The upper track of a cabinet's roller door hangs under this part, which must come off so that the curtain can be lifted out. The track's groove runs across the front, turns left-rear at 40 mm radius and follows the left wall. Let a be the distance behind the front run's centre line and b the distance right of the side run's. The track spans 8.1 mm outside to 14.9 mm inside the groove, each leg 373 mm long, with M4 screws at (a, b) = (9.5, 46), (9.5, 73), (9.5, 353), (46, 9.5), (73, 9.5) and (353, 9.5). Fixing faces stand at a = -9.4, with M3 screws at b = 77, 217 and 357, and at a = 376.8, with one at b = 7; all are 9 mm above the track's top. The left cover is at b = -14, and a fixed wall stands at b = 377, past the front run's right end. The track weighs 0.25 kg, and a pull on the door brings 10 N sideways.

The track is an L, so the support is an L-shaped plate that leaves the chamber below the camera open. It reaches 24 mm inside the groove's line, which covers the track's 14.9 mm with a margin.

A flat strip this long would be limp. I turn up 14 mm flanges along the front, the rear end and the left side. The front and rear ones also carry four pressed M3 nuts, so the whole shelf comes off with screws driven from outside. A 20 mm gusset fills the inner corner of the L, where the two strips meet.

It is laser-cut and bent from 1.21 mm DC01 and powder-coated black, against stray reflections. The end flanges stand 0.2 mm short of the faces they meet, as room for the coat, and the left flange stays 4 mm clear of the cover. Six 4.5 mm holes pass the track's screws.

The part in FreeCAD (millimetres):

```python
"""Track shelf.

x runs to the rear, y to the left, z up, from the cabinet's origin:
a = x - 12, b = 217 - y, and the track's top is at z = 331.
"""

import math
import FreeCAD as App
import Part
from FreeCAD import Vector

DEPTH = 390
T = 1.21  # sheet of chassis; every bend has one thickness inside
BEND = 2 * T
COAT = 0.2  # room for the powder between nested panels
FLANGE = 14
BACK = DEPTH - T
CLEAR = {3: 3.4, 4: 4.5, 5: 5.5}
DOOR_X = 12
DOOR_Y = 217
LEG = 370
TRACK_L, TRACK_REACH, TRACK_LAND = 320, 53, 9.5  # a straight; each leg of a corner; the screws, from the groove
SHELF, SHELF_W, GUSSET = 331, 24, 20  # underside of the upper track's shelf; its reach beyond the groove
SHUT = DOOR_Y - LEG

X, Y, Z = Vector(1, 0, 0), Vector(0, 1, 0), Vector(0, 0, 1)
TRACK_HOLES = [TRACK_REACH - 7, TRACK_REACH + 20, TRACK_REACH + TRACK_L - 20]  # along each leg, from the corner
UPPER_TRACK_SCREWS = ([Vector(DOOR_X + d, DOOR_Y - TRACK_LAND, SHELF + T) for d in TRACK_HOLES]
                      + [Vector(DOOR_X + TRACK_LAND, DOOR_Y - d, SHELF + T) for d in TRACK_HOLES])
FASCIA_NUTS = [Vector(3 * T + 2 * COAT, y, 340) for y in (-140, 0, 140)]
SHELF_NUTS = [Vector(DEPTH - 2 * T - COAT, DOOR_Y - 7, 340)]
PRESSED = {"Clinch nut M3": 4.2}  # the hole that each is pressed into


def fold(corner, inward, reach, run):
    """Sheet that lies inward from the corner and has a flange bent up there, extruded along run."""
    def p(a, b):
        return corner + inward * a + Z * b

    outer = BEND - BEND * math.sqrt(0.5)
    inner = BEND - T * math.sqrt(0.5)
    edges = [
        Part.LineSegment(p(reach, 0), p(BEND, 0)),
        Part.Arc(p(BEND, 0), p(outer, outer), p(0, BEND)),
        Part.LineSegment(p(0, BEND), p(0, FLANGE)),
        Part.LineSegment(p(0, FLANGE), p(T, FLANGE)),
        Part.LineSegment(p(T, FLANGE), p(T, BEND)),
        Part.Arc(p(T, BEND), p(inner, inner), p(BEND, T)),
        Part.LineSegment(p(BEND, T), p(reach, T)),
        Part.LineSegment(p(reach, T), p(reach, 0)),
    ]
    return Part.Face(Part.Wire([e.toShape() for e in edges])).extrude(run)


def pierce(places, axis, d, reach=4):
    return [Part.makeCylinder(d / 2, 2 * reach, p - axis * reach, axis) for p in places]


right, left = SHUT - 5, DOOR_Y + 10
front, rear = 2 * (T + COAT), BACK - COAT
x, y = DOOR_X + SHELF_W, DOOR_Y - SHELF_W

front_sheet = fold(Vector(front, right, SHELF), X, x - front, Y * (left - BEND - right))
rear_sheet = fold(Vector(rear, y, SHELF), -X, rear - DOOR_X, Y * (left - BEND - y))
left_sheet = fold(Vector(DOOR_X, left, SHELF), -Y, left - DOOR_Y, X * (DEPTH - 2 * DOOR_X))

# gusset in the L's inner corner, inside the bend of the track
corners = [Vector(x, y, SHELF), Vector(x, y - GUSSET, SHELF), Vector(x + GUSSET, y, SHELF)]
gusset = Part.Face(Part.makePolygon(corners + corners[:1])).extrude(Z * T)

shelf = front_sheet.multiFuse([rear_sheet, left_sheet, gusset]).removeSplitter()
holes = pierce(UPPER_TRACK_SCREWS, Z, CLEAR[4])
holes += pierce(FASCIA_NUTS + SHELF_NUTS, X, PRESSED["Clinch nut M3"], reach=2)
shelf = shelf.cut(holes).removeSplitter()

result = shelf
Part.show(result)
```
